One lift-off cover closes both water tanks of a scrubbing robot, and this seal lies between it and the two tank roofs. From the middle of the 4 mm gap between the tanks (x to the rear), the clean tank's mouth runs from −138 to −24 and the dirty tank's from 28 to 168, both 176 mm wide with 16 mm corners; the tanks' edges along the gap are rounded by 15 mm, and the cover's recess spans −149.6 to 183.6, is 195.2 mm wide with 22.6 mm corners, and has a skirt reaching 3 mm below its underside. A 13 kPa vacuum acts in the dirty tank only, the cover comes off daily, the roofs may differ slightly in height, and 2,000 seals are needed a year.

The vacuum does the clamping: 13 kPa on a 140 × 176 mm mouth pulls the cover down with about 320 N. It pulls at that mouth alone, so of the seal's 19,700 mm² the part on the dirty tank's flat roof, about 7,600 mm², bears nearly all of it; over the gap and the rounded edges the seal has little or nothing under it. That is still only about 42 kPa, so the material must be soft closed-cell foam, of a grade that yields by about 30% at this pressure; solid rubber would hardly yield, and would leak where the two roofs differ in height.

The sheet is 5 mm thick. Squeezed by 30% it is still 3.5 mm, so the 3 mm skirt stays off the tanks and the foam takes all the load.

One piece seals both mouths. Its 52 mm middle web bridges the gap and the rounded edges, and reaches flat roof on both sides. A single sheet also keeps the two openings in register.

The outline is 332 × 194 mm, 0.6 mm inside the recess all round. Flat foam with plain openings needs only a cutting die, and one stroke makes it.

The model, in build123d:

```python
"""Cover gasket. The middle of the gap between the tanks lies at x = 44; z = 0 is the seal's underside."""

import math
from build123d import *

def sin(angle):
    return math.sin(math.radians(angle))


def tan(angle):
    return math.tan(math.radians(angle))


def top(z):
    """Sketch plane with (x, y), facing up."""
    return Plane.XY.offset(z)


def outline(points, radius=0):
    """A closed sketch through (u, v) or (u, v, corner radius)."""
    corners, edges = [], []
    for k, point in enumerate(points):
        before, here, after = (Vector(p[0], p[1]) for p in (points[k - 1], point, points[(k + 1) % len(points)]))
        r, a, b = point[2] if len(point) > 2 else radius, (before - here).normalized(), (after - here).normalized()
        half = a.get_angle(b) / 2
        cut = r / tan(half) if r else 0
        corners.append((here + a * cut, here + (a + b).normalized() * (r / sin(half) - r) if r else None, here + b * cut))
    for k, (start, middle, stop) in enumerate(corners):
        if middle is not None:
            edges.append(Edge.make_three_point_arc(start, middle, stop))
        if (corners[(k + 1) % len(corners)][0] - stop).length > 1e-6:
            edges.append(Edge.make_line(stop, corners[(k + 1) % len(corners)][0]))
    face = Face(Wire(edges))
    return face if face.normal_at().Z > 0 else -face


def rect(u0, u1, v0, v1, radius=0):
    return outline([(u0, v0), (u1, v0), (u1, v1), (u0, v1)], radius)


def slab(plane, sketch, depth, start=0):
    """The sketch extruded along the plane's normal."""
    return Solid.extrude(plane.offset(start) * sketch, plane.z_dir * depth)


def cut(*bodies):
    add(list(bodies), mode=Mode.SUBTRACT)


def upright(sketch, z0, z1):
    return slab(top(min(z0, z1)), sketch, abs(z1 - z0))


COVER = (-108, 230, 100)  # the tank cover: front, rear, half width
CLEAN_MOUTH, WASTE_MOUTH, MOUTH_HALF, MOUTH_R = (-94, 20), (72, 212), 88, 16


def tank_mouth(clean, grow=0):
    x0, x1 = CLEAN_MOUTH if clean else WASTE_MOUTH
    return rect(x0 - grow, x1 + grow, -MOUTH_HALF - grow, MOUTH_HALF + grow, MOUTH_R + grow)


GASKET_T = 5

with BuildPart() as gasket:
    add(upright(rect(COVER[0] + 3, COVER[1] - 3, 3 - COVER[2], COVER[2] - 3, 22), 0, GASKET_T))
    cut(*(upright(tank_mouth(clean), 0, GASKET_T) for clean in (True, False)))

result = gasket.part
```
